A talking indoor robot needs an enclosure for its 3 W loudspeaker, which has a 57 mm square frame, a basket 52 mm across and 19 mm deep, and four screw holes on a 48 mm square; ST2.9 screws come through a grille and that frame into the enclosure and reach up to 9 mm into it. Measured from the middle of the enclosure's front, a level plate lies 35 mm below, through which two ST2.9 screws rise 7 mm at x = ±10 mm, 14 mm behind the front; a scanner's frame stands 44 mm to one side and a metal cover 68 mm behind. One lead of 2.5 mm leaves to the rear, and five enclosures are made a year.

The loudspeaker needs a closed space behind it and firm corners for its screws. A 70 mm square block with 15 mm corners stands on the plate and clears the scanner's frame by 9 mm. A round cavity of 53 mm takes the 52 mm basket; at 24 mm deep it leaves 5 mm behind the magnet and a 3 mm back wall.

A round cavity in a square block leaves solid corners, so the four pilot holes, 10 mm deep, need no added bosses. Two more pilot holes, 8.6 mm deep, enter from below and end 1.4 mm short of the cavity. The lead has a 4 mm hole low in the back. By itself this would leave a gap of 0.75 mm round the 2.5 mm lead, and the space open, so I fill the hole with hot-melt glue from behind once the lead is through and the loudspeaker is in. The glue also keeps a pull on the lead off the loudspeaker's tags; to free the lead again, it has to be picked out.

I print it in PETG on its back. The cavity then opens upward and needs no supports, and the front, on which the frame seals, is a flat top layer.

The part in CadQuery (millimetres):

```python
"""Speaker box. The origin is the middle of its front."""

import cadquery as cq

PILOT = 2.3
LEAD_IN = 0.5
SPEAKER_W = 70
SPEAKER_R = 15
SPEAKER_DEEP = 27
SPEAKER_CUT = 53
SPEAKER_PITCH = 48
SPEAKER_FEET = [(-10, 14), (10, 14)]

# XZ faces the front, so negative lengths run back into the box
speaker = (
    cq.Workplane("XZ")
    .rect(SPEAKER_W, SPEAKER_W)
    .extrude(-SPEAKER_DEEP)
    .edges("|Y")
    .fillet(SPEAKER_R)
)

bore = cq.Workplane("XZ").circle(SPEAKER_CUT / 2).extrude(-(SPEAKER_DEEP - 3))
speaker = (
    speaker.cut(bore)
    .faces("<Y")
    .edges(cq.selectors.RadiusNthSelector(-1))
    .chamfer(LEAD_IN)
)

screws = (
    cq.Workplane("XZ")
    .rarray(SPEAKER_PITCH, SPEAKER_PITCH, 2, 2)
    .circle(PILOT / 2)
    .extrude(-10)
)
feet = (
    cq.Workplane("XY", origin=(0, 0, -SPEAKER_W / 2))
    .pushPoints(SPEAKER_FEET)
    .circle(PILOT / 2)
    .extrude(8.6)
)
# for the lead, and filled round it with hot-melt glue
lead = cq.Workplane("XZ", origin=(0, SPEAKER_DEEP, -20)).circle(4 / 2).extrude(3)

result = speaker.cut(screws).cut(feet).cut(lead)
```
